Argon at 0.2 bar has to reach a laser weld from the side, close enough to shield it but outside the beam, amid heat and spatter. Taking the focus as datum, with z up along the beam, the gas comes from a holder whose underside is 49 mm above the focus, through a vertical hole of 6.4 mm diameter and 9 mm depth, 18.9 mm from the beam's axis; a side screw grips whatever is in the hole and lets it be turned. The beam is about 3 mm wide at a height of 16 mm, the work may rise to the focus itself, and 100 pieces a year are needed.

A bent tube does the whole job: it is grip, duct and outlet in one. I use copper of 6.35 x 1 mm, which fits the 6.4 mm hole, carries heat away from the tip and can be bent a little by hand to correct its aim.

The tube starts 58 mm above the focus and 18.9 mm aside. It goes straight down for 17 mm, of which 9 mm sit in the holder, then bends by 26 degrees and runs 20 mm to the tip. In all it drops 42 mm and moves 10.4 mm inward. The tip therefore ends 16 mm above the focus and 8.5 mm from the axis.

From there 16 x tan 26° = 7.8 mm, so the jet meets the focus within 1 mm. The tip's edge stays about 4 mm clear of the beam.

The bend's radius is 16 mm, 2.5 times the diameter.

The part in build123d (millimetres):

```python
"""Nozzle, drawn upside down: the origin is the middle of its upper end, 58 above the focus; z points down toward the work, x toward the beam."""

from build123d import *

CUT = Mode.SUBTRACT
NOZZLE_D = 6.35
NOZZLE_WALL = 1
NOZZLE_STEM = 17
NOZZLE_R = 16
NOZZLE_BEND = 26
NOZZLE_TIP = 20
d = NOZZLE_D
wall = NOZZLE_WALL
first = NOZZLE_STEM
radius = NOZZLE_R
angle = NOZZLE_BEND
last = NOZZLE_TIP

with BuildLine() as path:
    stem = Line((0, 0), (0, first))
    bend = JernArc(stem @ 1, stem % 1, radius, -angle)
    PolarLine(bend @ 1, last, 90 - angle)
with BuildPart() as tube:
    with BuildSketch():
        Circle(d / 2)
        Circle(d / 2 - wall, mode=CUT)
    sweep(path=Plane.XZ * path.wire())

result = tube.part
```
